The keys of a centrifuge's control panel need a skin that shows where to press and keeps wet gloves, water and 70% ethanol out of the switches, 3,000 a year. It lies on a flat frame, 464 x 75 mm, with a 10 mm hole over each switch; in mm from the middle of the frame's lower edge (right, up) these are at −210 and −160, up 15, 30.5 and 46; 6.5 to either side of −83, −37, 8, 36, 63 and 109, and singly at −106 and −14.5, all up 21.5; and at 190 and 210, up 13.5 (start and stop) and 32. A display 239.6 x 17.6 mm, centred 48 up, stands through the frame level with the skin's face, and each switch works after 0.45 mm of travel at 2 to 6 N.

One unbroken film over all 24 holes keeps liquid out better than separate buttons, which would each need a seal. I use clear 0.3 mm PET, printed on its back except over the display, embossed warm over a tool, then trimmed on a router and bonded to the frame.

Each key stands 0.5 mm proud, so a gloved finger can feel it. That height also gives the travel: the switch works at 0.45 mm, before the cap comes down to the frame's level. The flanks slope at 45°, which keeps the stretch of the film small.

Round keys are 11 mm across at the foot. The closest pairs are 13 mm apart, so 2 mm of flat film remains between them for the bond. Start and stop are squares of 16 mm, to stand out from the rest.

The display sits on the switches' board. A notch round it would leave a gap of 0.2 mm, by which water and ethanol that run down the panel can reach the switches. So the foil runs up to 74.5 mm above the frame's lower edge and covers the display with a clear window, centred on it, 242 x 20 mm at the foot and raised 0.5 mm like the keys, which clears the display's face by 0.2 mm. On all four sides the foil stays 0.5 mm inside the frame's edge, where a wiping cloth is less likely to catch and lift it.

The part in CadQuery (millimetres):

```python
"""Key foil."""

import cadquery as cq

FIELD = 232
FOIL_H = 74.5
FOIL_T = 0.3
FOIL_R = 1
EMBOSS = 0.5
WINDOW_W, WINDOW_H, WINDOW_Y = 241, 19, 48  # the clear window over the display, at its top
WINDOW_R = 1.2
PROGRAM_KEYS = [(x, y) for x in (-210, -160) for y in (15, 30.5, 46)]
SET_KEYS = [(x + dx, 21.5) for x in (-83, -37, 8, 36, 63, 109) for dx in (-6.5, 6.5)] + [(-106, 21.5), (-14.5, 21.5)]
RUN_KEYS = [(x, y) for y in (32, 13.5) for x in (190, 210)]  # pulse, open, start, stop
ROUND_KEYS, SQUARE_KEYS, KEY_D, KEY_W, KEY_R = PROGRAM_KEYS + SET_KEYS + RUN_KEYS[:2], RUN_KEYS[2:], 10, 15, 2.5


def raised(z):
    """The embossed keys and the display's window, standing on z."""
    round_keys = (
        cq.Workplane("XY", origin=(0, 0, z))
        .pushPoints(ROUND_KEYS)
        .circle(KEY_D / 2 + EMBOSS)
        .extrude(EMBOSS, taper=45)
    )
    square_keys = (
        cq.Workplane("XY", origin=(0, 0, z))
        .pushPoints(SQUARE_KEYS)
        .rect(KEY_W - 2 * KEY_R, KEY_W - 2 * KEY_R)
        .offset2D(KEY_R + EMBOSS)
        .extrude(EMBOSS, taper=45)
    )
    window = (
        cq.Workplane("XY", origin=(0, WINDOW_Y, z))
        .rect(WINDOW_W - 2 * WINDOW_R, WINDOW_H - 2 * WINDOW_R)
        .offset2D(WINDOW_R + EMBOSS)
        .extrude(EMBOSS, taper=45)
    )
    return round_keys.union(square_keys).union(window)


right, bottom = FIELD - 0.5, 0.5

foil = (
    cq.Workplane("XY")
    .moveTo(-right + FOIL_R, bottom)
    .lineTo(right - FOIL_R, bottom)
    .tangentArcPoint((right, bottom + FOIL_R), relative=False)
    .lineTo(right, FOIL_H - FOIL_R)
    .tangentArcPoint((right - FOIL_R, FOIL_H), relative=False)
    .lineTo(-right + FOIL_R, FOIL_H)
    .tangentArcPoint((-right, FOIL_H - FOIL_R), relative=False)
    .lineTo(-right, bottom + FOIL_R)
    .tangentArcPoint((-right + FOIL_R, bottom), relative=False)
    .close()
    .extrude(FOIL_T)
)

result = foil.union(raised(FOIL_T)).cut(raised(0))
```
